- Keeps fingers off live 220 V contacts in two control sockets when a draw-out breaker has been removed. Twelve blades must still plug in, and the wires' screws must stay reachable.
- Datum: x from the cradle's centre, y rearward from the sockets' front face, z down from their tops.
- Sockets: centred at x -51.5 and 31.5, each 73 wide and 54 deep, with six ways at 11.5 pitch.
- Blades: 6 x 1.5, entering from the front at z 18.75.
- Terminal screws: M3, one a way, at y 12, driven from above. Their wires leave forward and up.
- Foremost live metal: 2.3 ahead of the front face, z 9 to 16.
- Sockets are drawn up against a flat steel bracket by M4 screws at y 36, 31 either side of each socket's centre.
- Room in front: the breaker's plugs stop 18 ahead of the sockets.
- 600 a year, in 45 °C air.

Live metal can be touched from the front and from above, so the guard is an angle that covers both. Polycarbonate insulates, takes knocks and lets the crew see the terminals. One straight bend in 1.5 mm sheet needs no mould at 600 a year: it is cut flat and bent hot over a form.

The top leaf lies between sockets and bracket, where the sockets' own four screws clamp it. The front leaf hangs 5.5 mm ahead of the sockets and reaches 27.5 below their tops, well past the live metal. A finger fits neither under it nor in at its ends.

Every opening is too small for a finger:

- **Blades:** 8.4 x 5, which leaves 1.2 mm at each edge of a 6 mm blade.
- **Screwdriver:** 6.5 round, above each M3 screw.
- **Wires:** a 5 mm wide notch through the bend at each way, so that a wire leaves without crossing the blade's opening.

The part in build123d (millimetres):

```python
"""Socket guard. Clamped between the sockets and their bracket, it keeps fingers from the live contacts. Blades, wires and a screwdriver pass through its openings.
Here x = 0 is the cradle's centre, y = 362 the sockets' front face and z = 585.5 their tops; z runs up."""

import math
from build123d import *

UP = (0, 0, 1)
SIDES = (-1, 1)
O = (0, 0)


def polar(centre, radius, angle):
    return centre[0] + radius * math.cos(math.radians(angle)), centre[1] + radius * math.sin(math.radians(angle))


def heading(a, b):
    return math.degrees(math.atan2(b[1] - a[1], b[0] - a[0]))


def grid(us, vs):
    return [(u, v) for u in us for v in vs]


def both(size, middle=0):
    return middle - size, middle + size


def row(count, pitch, middle=0):
    return [middle + (k - (count - 1) / 2) * pitch for k in range(count)]


CLEAR = {3: 3.4, 4: 4.5, 5: 5.5, 6: 6.6, 8: 9, 10: 11, 12: 13.5}
PANEL_T = 2
BEAM_Z = (521, 589)
PLUG_X = (-51.5, 31.5)
PLUG_HALF = 36
PLUG_SCREW = (31, 557)
WAYS = row(6, 11.5)
BLADE_Z = 566
BLADE_T = 1.5
BRACKET_Z, SOCKET_GUARD_T, SOCKET_GUARD_Y, SOCKET_GUARD_LOW = BEAM_Z[1] - PANEL_T, 1.5, (355, 410), 558
SOCKET_Y, SOCKET_Z, SOCKET_FLOOR, SOCKET_SCREW_Y, CONTACT_SCREW_Y = (362, 416), (546, BRACKET_Z - SOCKET_GUARD_T), 576, 398, 374


def rect(us, vs, radius=0):
    with BuildSketch() as sketch:
        with Locations((sum(us) / 2, sum(vs) / 2)):
            width, height = abs(us[1] - us[0]), abs(vs[1] - vs[0])
            RectangleRounded(width, height, radius) if radius else Rectangle(width, height)
    return sketch.sketch


def repeat(shape, points):
    with BuildSketch() as sketch:
        with Locations(*points):
            add(shape)
    return sketch.sketch


def discs(diameter, points=(O,)):
    with BuildSketch() as sketch:
        with Locations(*points):
            Circle(diameter / 2)
    return sketch.sketch


def turn_at(a, b, c):
    return (heading(b, c) - heading(a, b) + 180) % 360 - 180


def outline(*corners):
    """A face through corners (u, v), or (u, v, radius) where one is rounded."""
    runs = []
    for k, corner in enumerate(corners):
        before, after = corners[k - 1], corners[(k + 1) % len(corners)]
        if len(corner) == 2:
            runs.append([corner])
            continue
        turn, way, radius = turn_at(before, corner, after), heading(before, corner), corner[2]
        square = math.copysign(90, turn)
        centre = polar(polar(corner, -radius * math.tan(math.radians(abs(turn) / 2)), way), radius, way + square)
        runs.append([polar(centre, radius, way - square + turn * share) for share in (0, 0.5, 1)])
    with BuildSketch() as sketch:
        with BuildLine():
            for k, run in enumerate(runs):
                if math.dist(runs[k - 1][-1], run[0]) > 1e-6:
                    Line(runs[k - 1][-1], run[0])
                if len(run) == 3:
                    ThreePointArc(*run)
        make_face()
    return sketch.sketch


def folded(thickness, radius, *path):
    """The section of a sheet along its middle line, with an inner radius at each bend."""
    edges = {}
    for side in SIDES:
        edge = [polar(path[0], thickness / 2, heading(*path[:2]) + 90 * side)]
        for a, b, c in zip(path, path[1:], path[2:]):
            turn = turn_at(a, b, c)
            corner = polar(b, thickness / 2 / math.cos(math.radians(turn / 2)), heading(a, b) + turn / 2 + 90 * side)
            edge.append((*corner, radius if turn * side > 0 else radius + thickness))
        edges[side] = [*edge, polar(path[-1], thickness / 2, heading(*path[-2:]) + 90 * side)]
    return outline(*edges[-1], *edges[1][::-1])


def sketch_plane(axis, at):
    """Sketches across x are drawn in (y, z), across y in (x, z), across z in (x, y)."""
    return {"x": Plane.YZ.offset(at), "y": Plane.XZ.offset(-at), "z": Plane.XY.offset(at)}[axis]


def pad(sketch, axis, start, end, draft=0, mode=Mode.ADD):
    """Extrudes a sketch along an axis into the part being built; with draft it narrows toward the end."""
    with BuildPart() as feature:
        extrude(sketch, amount=abs(end - start), dir=UP, taper=draft)
    forward = (end > start) != (axis == "y")
    add(sketch_plane(axis, start) * (feature.part if forward else feature.part.mirror(Plane.XY)), mode=mode)


def cut(sketch, axis, start, end, draft=0):
    pad(sketch, axis, start, end, draft, Mode.SUBTRACT)


def drill(diameter, points, axis, start, end):
    cut(discs(diameter, points), axis, start, end)


def socket_screws():
    return [(x + offset, SOCKET_SCREW_Y) for x in PLUG_X for offset in both(PLUG_SCREW[0])]


(front, back), half, ways = SOCKET_GUARD_Y, SOCKET_GUARD_T / 2, [x + way for x in PLUG_X for way in WAYS]
with BuildPart() as piece:
    pad(folded(SOCKET_GUARD_T, 2, (front + half, SOCKET_GUARD_LOW), (front + half, BRACKET_Z - half), (back, BRACKET_Z - half)), "x", PLUG_X[0] - PLUG_HALF - 2, PLUG_X[1] + PLUG_HALF + 2)
    cut(repeat(rect(both(4.2), both(2.5, BLADE_Z + BLADE_T / 2), 1), grid(ways, [0])), "y", front, front + SOCKET_GUARD_T)
    cut(repeat(rect(both(2.5), (front, SOCKET_Y[0])), grid(ways, [0])), "z", SOCKET_FLOOR + 2, BRACKET_Z)
    drill(6.5, grid(ways, [CONTACT_SCREW_Y]), "z", SOCKET_Z[1], BRACKET_Z)
    drill(CLEAR[4], socket_screws(), "z", SOCKET_Z[1], BRACKET_Z)

result = piece.part
```
